Two of these hold a balancing robot on the bench by its motors, with the wheels free. The robot is simply lifted in and out.

Heights are from the top of the stand's base; widths run across the axle.
- Base: 84 mm wide, with a slot 42.6 × 10.6 mm, 5 mm deep.
- Motor: a square body, 42 to 42.3 mm, with its flats level and upright and its corners cut by 4 mm over the 8 mm next to the frame's leg and by 5.5 mm beyond. Its axle must lie at 43.5 mm.
- Along the axle there is 24.5 mm between a cable plug and the frame's leg. The slot's middle is 9.5 mm from that leg. The leg should limit sideways sliding.
- The frame's roof passes 24 mm above the axle.
- Load per piece: 6 N of weight, and 1.5 N m when someone pushes the robot's head. The robot may not pitch over.
- Students should see the motors.

Make 6,000 a year.

The square motor is its own key: a square notch stops the robot from pitching, with no latch to undo. I cut the piece by laser from clear 10 mm acrylic, which stands firmly and hides little. Cast sheet sold as 10 mm can be over a millimetre thicker or thinner, so I measure it first and use only 9.5 to 10.5 mm; the slot takes 10.6 mm.

- **Notch:** 42.7 mm wide, so the largest motor still drops in. Its floor is at 22.5 mm, half a motor below the axle. Corners of 2 mm radius ease the stress.
- **Cheeks:** they rise to 51 mm, 7.5 mm above the axle and well under the frame's roof. Each narrows to 8.15 mm at 15.5 mm below its top. A push bears on one cheek's top and, 23 mm lower, on the other cheek: 1,500 × 15.5 / 23 = 1,011 N mm. Over 111 mm³ that is about 9 MPa, low for acrylic. Their tops slope away outside.
- **Foot:** a 42 mm tab stands in the slot with 0.6 mm of play, and shoulders out to 70 mm rest on the base. The weight alone would hold the foot down only up to 6 × 35 = 210 N mm, far below the push's 1,500, so the tab is glued into the slot with an acrylic cement that fills gaps. That alone does not meet the push: loose on the bench, the glued stand tips over the edge of its 84 mm base at (6 + 1) × 42 = 294 N mm per piece, with 1 N for its own weight. The base must therefore also be screwed to the bench near its front and back edges, between the two uprights and clear of the wheels.
- **Sliding:** 10 mm of thickness leaves 4.5 mm to the frame's leg, which then stops the robot.

Two 3.5 mm holes near the foot are drilled.

The part in build123d (millimetres):

```python
"""Stand upright. Lies flat; a motor rests in its notch."""

from math import radians, tan
from build123d import *

CUT = Mode.SUBTRACT
BASE_T = 5
UPRIGHT_T = 10
UPRIGHT_W = 70
UPRIGHT_H = 51
TAB_W = 42
NOTCH_PLAY = 0.7
STAND_HOLE_D, STAND_HOLE_Y, STAND_HOLE_Z = 3.5, 30, 5
AXLE_Z = 48.5  # from the underside of the stand's base, which is BASE_T below y = 0
MOTOR_W = 42


def outline(plane, corners):
    """A face through corners (u, v) or (u, v, radius)."""
    with BuildSketch(plane) as sketch:
        Polygon(*[c[:2] for c in corners], align=None)
        for u, v, radius in (c for c in corners if len(c) == 3):
            fillet(sketch.vertices().sort_by_distance((u, v, 0))[0], radius)
    face = sketch.sketch.face()
    return face if face.normal_at().dot(plane.z_dir) > 0 else -face


def prism(corners, start, end, plane=Plane.XY, taper=0, mode=Mode.ADD):
    """The outline from start to end along the plane's normal; taper narrows it toward end."""
    face = outline(plane.offset(start), corners)
    return extrude(face if end > start else -face, abs(end - start), taper=taper, mode=mode)


def rod(d, start, end, at=(0, 0), plane=Plane.XY, taper=0, mode=Mode.ADD):
    """A round from start to end along the plane's normal; taper narrows it toward end."""
    length = abs(end - start)
    way = Plane(plane.from_local_coords((*at, start)), z_dir=plane.z_dir * (1 if end > start else -1))
    narrow = d / 2 - length * tan(radians(taper))
    return add(Solid.make_cone(d / 2, narrow, length, way) if taper else Solid.make_cylinder(d / 2, length, way), mode=mode)


NOTCH_Y, NOTCH_Z = (MOTOR_W + NOTCH_PLAY) / 2, AXLE_Z - MOTOR_W / 2 - BASE_T
UPRIGHT_HALF = [(TAB_W / 2, -BASE_T), (TAB_W / 2, 0), (UPRIGHT_W / 2, 0), (UPRIGHT_W / 2, 30.5), (29.5, 35.5), (29.5, UPRIGHT_H - 3),
                (25.5, UPRIGHT_H), (NOTCH_Y, UPRIGHT_H), (NOTCH_Y, NOTCH_Z, 2)]
UPRIGHT = [*UPRIGHT_HALF, *[(-u, *rest) for u, *rest in reversed(UPRIGHT_HALF)]]

with BuildPart() as part:
    prism(UPRIGHT, 0, UPRIGHT_T)
    for s in (1, -1):
        rod(STAND_HOLE_D, 0, UPRIGHT_T, (s * STAND_HOLE_Y, STAND_HOLE_Z), mode=CUT)

result = part.part
```
